- Lid over a service opening in a robot's elbow, opened to reach motors and cables.
- The opening is 178 × 134 mm, in a flat machined pad of 220 × 152 mm. A flat gasket lies between.
- At one of the two openings, a motor 90 mm square stands 70 mm out of the pad. Its centre is 40 mm along and 8 mm across from the opening's centre. Its corners are notched 16 mm for its screws.
- At the other opening only cable loops need room. The same lid should serve both.
- Coolant splash, chips and knocks; no working load.
- 3,000 a year, with tooling kept below €25,000.

One deep lid for both openings needs one pattern. Sand casting in A356 over a core suits 3,000 a year, where a die would break the tooling limit.

Outside it is 216 × 148 mm and 86 mm high. The 4 mm walls leave 82 mm inside, so the motor's end has 12 mm to spare. The sides have 2° of draft, and the outer top edge is rounded to 14 mm.

Four M6 screws sit 192 × 124 mm apart. At each corner the wall steps inward round the screw, which leaves a 7 mm flange for the head and a straight way down for the key. One of these steps falls where the motor's corner is notched.

Only the joint face, the screw seats and their holes are machined; 3 mm of stock is cast on for the face. Then the lid is painted, with the four screw seats masked. The motor cables under it carry 400 V, and the gasket parts it from the earthed housing. So it is earthed through its screws, whose heads bear on bare metal. With paint under them, a chafed cable could leave the lid live.

The model, in CadQuery:

```python
"""Elbow cover."""

import cadquery as cq
from math import acos, atan2, cos, degrees, hypot, radians, sin


def polar(radius, angle, centre=(0, 0)):
    return centre[0] + radius * cos(radians(angle)), centre[1] + radius * sin(radians(angle))


DRAFT = 2
STOCK = 3  # on cast faces that are machined
CLEAR = {3: 3.4, 4: 4.5, 5: 5.5, 6: 6.6, 8: 9, 10: 11, 12: 13.5, 16: 18}

size = (216, 148)
r = 18
high = 86
wall = 4
flange = 7
screws = (192, 124)


def drafted(size, r, start, height, edge):
    """A block with round corners, with draft and rounded top edges."""
    outline = cq.Sketch().rect(*size).vertices().fillet(r)
    return (
        cq.Workplane("XY", origin=(0, 0, start))
        .placeSketch(outline)
        .extrude(height, taper=DRAFT)
        .faces(">Z")
        .edges()
        .fillet(edge)
    )


def cover_notches(r, bottom):
    """Room for the screws at the cover's corners."""
    top = high + 1
    x, y = screws[0] / 2, screws[1] / 2
    a, b = (x, y), (x * 1.2, y * 1.3)
    way = degrees(atan2(b[1] - a[1], b[0] - a[0]))
    spread = degrees(acos(-14 / hypot(b[0] - a[0], b[1] - a[1])))
    notch = (
        cq.Workplane("XY")
        .moveTo(*polar(r, way + spread, a))
        .threePointArc(polar(r, way + 180, a), polar(r, way - spread, a))
        .lineTo(*polar(r + 14, way - spread, b))
        .threePointArc(polar(r + 14, way, b), polar(r + 14, way + spread, b))
        .close()
        .extrude(top - bottom, taper=DRAFT)
        .mirror("XY")
        .translate((0, 0, top))
    )
    return notch.mirror("YZ", union=True).mirror("XZ", union=True)


elbow_cover_body = drafted(size, r, -STOCK, high + STOCK, 14).cut(cover_notches(11, flange + 2))

elbow_cover_room = drafted(
    [s - 2 * wall for s in size], r - wall, -STOCK - 1, high + STOCK + 1 - wall, 10
).cut(cover_notches(11 + wall, 1 - 3 * STOCK))

cover = elbow_cover_body.cut(elbow_cover_room)

# machined flange face
cover = cover.cut(
    cq.Workplane("XY", origin=(0, 0, -2 * STOCK)).box(260, 200, 2 * STOCK, centered=(True, True, False))
)

# screw holes, masked from the paint, as the screws earth the lid
cover = (
    cover.copyWorkplane(cq.Workplane("XY", origin=(0, 0, flange + 2)))
    .rarray(*screws, 2, 2)
    .cboreHole(CLEAR[6], 12, 2)
)

result = cover
```
